Two metal jaws close on a thin PET cup of iced coffee, and each needs a lining that grips without denting. The datum is the cup's axis at grip height.

The cup's radius there is 38.5 mm and grows upward at 7°. Full, it weighs 0.41 kg, and its wall may be wet. The gripper presses with 10 to 50 N.

Each jaw is 25 mm high and has a hollow bed for the lining: a cylinder of 30 mm radius whose axis lies 12.8 mm from the cup's, toward the jaw. The bed spans about 60° seen from the cup. On both sides of it the bare jaw, at 40.4 mm radius, steers the cup to the middle and must stay free.

The lining touches cups all day, so it must suit food use and washing. Make 400 a year.

Grip on a wet, thin cup calls for a soft face with plenty of area. I mould the pad in food-grade silicone, which also stands washing.

The face is a cone that follows the cup's 7° taper, set 0.3 mm inside the cup's surface so that it touches over its full height as the jaws close. It spans 40° and is 23 mm high, about 27 × 23 mm. At 50 N that is 50 / 620 = 0.08 MPa on the cup wall. PET bears far more, but a thin open cup buckles long before its material yields, so this figure doesn't clear 50 N. Because the cup widens upward, the taper also helps to carry its weight: at 10 N it takes 2 × 10 × sin 7° = 2.4 N of the 4.0 N, and friction needs a coefficient of only 0.08 for the rest while the cup is held still. So the gripper must be set to 10 N for cups, which is its least. No sum here shows that 10 N spares the wall or holds the cup in motion, so before use it must be tried on full, wet cups in motion, for dents as well as slip, and so must any higher force. If 10 N already dents them, the jaws need a gripper that can press more lightly.

The back is a plain cylinder of 30 mm radius that fits the bed. The tighter curve makes the pad thickest in the middle, 4.6 mm at grip height against 3.5 mm at its sides. It ends 10° short of the bed's edge on each side and 1 mm short of the jaw's top and bottom, so the steering faces stay bare. The round back can slide about 7 mm either way round the bed, so a jig must hold the pad in the middle while its adhesive sets.

The part in FreeCAD (millimetres):

```python
"""Jaw pad. Its face follows the cup's taper"""

import math
import FreeCAD as App
import Part
from FreeCAD import Vector

JAW_HIGH = 25
JAW_OUT = 48
PAD_ARC, PAD_HIGH, PAD_SQUEEZE, PAD_BED, PAD_BED_AT = 40, 23, 0.3, 30, 12.8
CUP_GRIP = 38.5
CUP_TAPER = 7


def cup_radius(z):
    return CUP_GRIP + z * math.tan(math.radians(CUP_TAPER))


h, face = PAD_HIGH / 2, lambda z: cup_radius(z) - PAD_SQUEEZE
sector = Part.makeCylinder(JAW_OUT, PAD_HIGH, Vector(0, 0, -h), Vector(0, 0, 1), PAD_ARC)
sector = sector.rotated(Vector(0, 0, 0), Vector(0, 0, 1), 90 - PAD_ARC / 2)
cup = Part.makeCone(face(-h), face(h), PAD_HIGH, Vector(0, 0, -h))
bed = Part.makeCylinder(PAD_BED, JAW_HIGH, Vector(0, PAD_BED_AT, -JAW_HIGH / 2))

result = sector.cut(cup).common(bed).removeSplitter()
Part.show(result)
```
